The neutral bushing sits in the cover, the star bar on the core, and the two move against each other: after they are connected, the cover is set up to 3 mm lower or 9 mm higher. Connect them without loading the bushing's porcelain. Allow 909 A, and 16.5 kA for 2 s, in oil up to 100 °C.

From the bushing's axis and the underside of its contact collar:

- Stem M30, collar 56 across; a nut presses from below.
- Star bar: front face 43 mm to the rear, two M10 bolts at ±16 across, 150 down.
- Phase U's bar passes in front, its rear face 17 to the rear, from 53 to 113 down. Keep 10 mm of oil to it.
- An earthed flange lies 54 to 59 down, starting 54 to the rear. An insulating board on top of it reaches forward to 46.

The space above that board is free up to the cover. One per transformer, 500 a year.

A solid bar would pass every movement of the cover on to the porcelain, so the link is a pack of forty copper foils, 0.2 thick and 60 wide. Together they give 480 mm², or 1.9 A/mm² at 909 A, yet bend like thin sheet. The ends are press-welded into solid pads, drilled, and tinned for the bolted contacts.

The slack lies in a bow above the board. From the stem the pack runs to the rear, rounds a bend that reaches 54 mm, slants back under itself and drops at 43 mm, on the star bar's face. When the cover is set higher or lower, the bow opens or closes.

The straight drop is 8 mm thick and fills 35 to 43 mm from the axis. That leaves 18 mm to phase U's bar in front and 3 to the insulating board behind. The top pad has a 31 mm hole for the stem, the lower one two of 11, and the tail runs 22 mm past their centres.

The part in build123d (millimetres):

```python
"""Neutral link."""

from itertools import pairwise
from build123d import *

CLEAR = {3: 3.4, 5: 5.5, 6: 6.6, 8: 9, 10: 11, 12: 13.5, 16: 17.5, 30: 31}
COVER_Z = 1094
PAD_T = 2
LV_Y = -193
LV_INNER_Z = -38
LV_KEY_H = 6
LV_COLLAR = (56, 30.1, 13)
LV_COLLAR_Z = LV_INNER_Z + LV_KEY_H - PAD_T - LV_COLLAR[2]
STAR_BAR_Z = 897
PHASE_BAR_Z = 964
LINK_Y, LINK_W, LINK_T, LINK_BOLT_PITCH, LINK_TAIL = -150, 60, 8, 32, 22  # LINK_Y: rear face of the link, on the star bar
LINK_BOW = 36
LINK_R = 10
LINK_TOP = COVER_Z + LV_COLLAR_Z
LINK_BACK = LINK_Y - LV_Y
LAP_XS = (-LINK_BOLT_PITCH / 2, LINK_BOLT_PITCH / 2)
PHASE_LINK_FOLD, NEUTRAL_LINK_FOLD = (
    [(LINK_BACK, z - LINK_TOP - LINK_TAIL), (LINK_BACK, -LINK_BOW), (LINK_BACK + LINK_BOW, 0), (-LINK_W / 2, 0)] for z in (PHASE_BAR_Z, STAR_BAR_Z)
)


def outline(corners, plane=Plane.XZ):
    with BuildSketch(plane) as sketch:
        Polygon(*[corner[:2] for corner in corners], align=None)
        for u, v, *radius in corners:
            if radius:
                fillet(sketch.vertices().sort_by_distance((u, v, 0))[0], radius[0])
    return sketch.sketch


def folded(path, thickness, radius, plane):
    """The section of a sheet that lies to the left of path, bent to this inside radius."""
    ways = [(Vector(b) - Vector(a)).normalized() for a, b in pairwise(path)]
    near, far = [], []
    for point, before, after in zip(path, ways[:1] + ways, ways + ways[-1:]):
        across = Vector(point) + (before + after).rotate(Axis.Z, 90) * thickness / (1 + before.dot(after))
        turn = before.cross(after).Z
        bent = abs(turn) > 1e-6
        near.append((*point, *[radius + thickness * (turn > 0)] * bent))
        far.append((across.X, across.Y, *[radius + thickness * (turn < 0)] * bent))
    return outline(near + far[::-1], plane)


def circles(points, diameter, plane=Plane.XY):
    with BuildSketch(plane) as sketch:
        with Locations(*points):
            Circle(diameter / 2)
    return sketch.sketch


def foil_pack(path):
    with BuildPart() as pack:
        extrude(folded(path, LINK_T, LINK_R, Plane.YZ), LINK_W / 2, both=True)
    return pack.part


path = NEUTRAL_LINK_FOLD

with BuildPart() as strap:
    add(foil_pack(path))
    Hole(CLEAR[30] / 2)
    extrude(circles([(x, path[0][1] + LINK_TAIL) for x in LAP_XS], CLEAR[10], Plane.XZ.offset(-LINK_BACK)), LINK_T, mode=Mode.SUBTRACT)

result = strap.part
```
